A robot arm's elbow shaft runs in two bearings, and this piece carries the far one. Take the elbow axis as datum. The bearing is 12 x 21 x 5 mm, and the 12 mm shaft goes on through it to the forearm. The piece is held by a motor mount whose flat side, 27 mm high, runs from 18 to 40 mm behind the axis. That side has four M3 threads on a 9 mm square, centred 29 mm behind the axis, and the bearing's inner side lies level with it. The arm's cover leaves 6.5 mm outside the mount's side. Gear and hand together load the bearing with up to about 450 N, in changing directions. Two pieces a year are needed, for dry indoor use.

The cover's 6.5 mm sets the thickness. A 5 mm bearing seat and a 1 mm lip behind it make 6 mm, which leaves 0.5 mm. No screw head may stand proud, so the four M3 holes are countersunk.

The seat is bored to 20.98 mm for a press fit. The lip's 18 mm hole bears on the outer ring only and lets the shaft through.

The load is small for the section: 450 N on a 21 x 5 mm seat is 4.3 MPa. Aluminium 6061-T6 is ample, and the piece is milled from plate and anodised.

The four screws alone are too weak a hold. 450 N across the strip, 29 mm from their centre, turns the piece with 13 N m, and the worst screw must hold about 600 N sideways. With 2 kN of preload and a friction of 0.2 it holds 400 N, so without more the piece slips. Two 3 x 10 mm dowels therefore take the load, 29 mm behind the axis and 10 mm to either side of the strip's centre line. Each carries at most 0.72 kN, which is 60 MPa on the mount's aluminium.

The dowels are pressed in flush. Their 2.98 mm holes are reamed through the piece and 4 mm into the mount together, once the shaft turns freely in both bearings. The mount's designer is asked for these two blind holes, no more than 5 mm deep in all, as the motor's screw holes begin 5.6 mm under that side.

In outline it is a 30 mm wide strip with a round end about the elbow. That leaves 4.5 mm of metal round the bearing and covers the mount's 27 mm height. The square end has 4 mm corners and stops 39 mm behind the axis.

CAD program (CadQuery, mm):

```python
"""Arm cheek. The elbow's far bearing plate

The origin is on the shoulder's axis, midway between the elbow's two bearing plates. The elbow axis runs along Y at x = 190, z = 0;
the strip runs back from it, 16 degrees downward, and its inner side is at y = -16.5.
"""

import cadquery as cq

CLEARANCE = 3.4  # ISO 273, M3
LEAD_IN = 0.3
DOWEL, PIN_GRIP = 3, 0.02  # a pressed dowel's hole is that much smaller
B6801_OUTSIDE, B6801_WIDTH = 21, 5
BEARING_SEAT = B6801_OUTSIDE - 0.02  # N7
HK1010_WIDTH = 10
UPPER_ARM = 190
PLATE_GAP = 16.5
ARM_PLATE = 6
ELBOW_TILT = 16
ELBOW_MOTOR_FACE = 40
MOUNT_RECESS = 2
MOUNT_THICKNESS = MOUNT_RECESS + 2 * HK1010_WIDTH
MOUNT_X = MOUNT_THICKNESS / 2 - ELBOW_MOTOR_FACE  # from the elbow axis, along the strip
MOUNT_SCREW = 3
SCREW_HEAD = 2.24 * MOUNT_SCREW  # ISO 10642

inner_side = cq.Workplane("ZX", origin=(0, -PLATE_GAP, 0))
mount_side = cq.Workplane("XZ", origin=(MOUNT_X, -PLATE_GAP - ARM_PLATE, 0))

# The strip, level and with the elbow axis at the origin
cheek = (
    cq.Workplane("XZ", origin=(0, -PLATE_GAP, 0))
    .moveTo(0, -15)
    .threePointArc((15, 0), (0, 15))
    .lineTo(-39, 15)
    .lineTo(-39, -15)
    .close()
    .extrude(ARM_PLATE)
    .edges("|Y")
    .edges("<X")
    .fillet(4)
)

# Elbow bearing seat, with a lead-in
cheek = (
    cheek.copyWorkplane(inner_side)
    .pushPoints([(0, 0)])
    .cskHole(BEARING_SEAT, BEARING_SEAT + 2 * LEAD_IN, 90, depth=B6801_WIDTH)
    .pushPoints([(0, 0)])
    .hole(18)
)

# Mount screws
cheek = cheek.copyWorkplane(mount_side).rarray(9, 9, 2, 2).cskHole(CLEARANCE, SCREW_HEAD, 90)

# They keep the piece from slipping round its screws; reamed together with the mount
cheek = cheek.copyWorkplane(mount_side).pushPoints([(0, -10), (0, 10)]).hole(DOWEL - PIN_GRIP)

result = cheek.rotate((0, 0, 0), (0, 1, 0), -ELBOW_TILT).translate((UPPER_ARM, 0, 0))
```
